We need a front bearing for the small shaft that earths the fuses in an 11 kV panel, one per unit and 120 a year.

Origin: the shaft's axis, at the shoulder where its journal begins; the journal runs forward from there. It is brass, 13.9 in diameter. A lever on it begins 25 in front of the shoulder and must turn freely. The panel's side, a 2 mm steel sheet, is 43 to the left of the axis, and is the only thing to fix to.

The shaft turns 80° each time the switch is earthed, a few hundred times in its life. The lever's rod then loads the bearing with up to 550 N across the shaft. The panel is dry inside, and nobody will grease it. The shaft is pushed in from the rear once the panel is welded.

A brass shaft that turns a few hundred times can run straight in steel, so no bush is needed. The bracket is one plate of 8 mm S235, laser cut, with a 14 mm bore drilled in a jig: 0.1 of play, and a pressure of 550 / (14 × 8) = 4.9 MPa.

It stands on edge against the panel's side and is welded there before the shaft goes in. The foot is 50 high, to spread the load along the thin sheet. From there the plate narrows to 32 at its nose, with R 10 corners. At the foot the bending stress is 550 × 43 / (8 × 50² / 6) = 7 MPa, so the sheet and the weld matter more than the plate.

Its rear face lies 0.5 in front of the shaft's shoulder, which keeps the shaft from sliding forward. That leaves 16.5 to the lever. The bracket is powder coated with its panel, with the bore plugged: a coat of 0.06 to 0.08 would take 0.12 to 0.16 off its diameter, more than the 0.1 of play, and the shaft would not go in.

The model, in CadQuery:

```python
"""Earther bracket, from the shaft's axis at the bracket's rear face, 0.5 in front of the shaft's shoulder; -y is forward."""

import cadquery as cq

SKIN = 2
MV_CUBICLE = (500, 850, 1850)
DECK_Z = 1304
SHELL_FLANGE = 15
SWITCH_Z = DECK_Z + SHELL_FLANGE
CONTACT_HOLE = 240
FUSE_L = 292
CAP_L = 33
CLIP_TAIL = 47
FUSE_Z = SWITCH_Z - CONTACT_HOLE - CLIP_TAIL - (FUSE_L + CAP_L) / 2
FUSE_FOOT_Z = FUSE_Z - (FUSE_L + CAP_L) / 2 - CLIP_TAIL
TRIP_JOURNAL = 14
PAWL_T = 8
EARTHER_AT = cq.Vector(-205, 0, FUSE_FOOT_Z - 40 - SWITCH_Z)

wall = SKIN - MV_CUBICLE[0] / 2 - EARTHER_AT.x

result = (
    cq.Workplane("XZ")
    .polyline([(wall, -25), (16, -16), (16, 16), (wall, 25)])
    .close()
    .extrude(PAWL_T)
    .edges("|Y and >X")
    .fillet(10)
    .faces("<Y")
    .workplane(origin=(0, 0, 0))
    .hole(TRIP_JOURNAL)
)
```
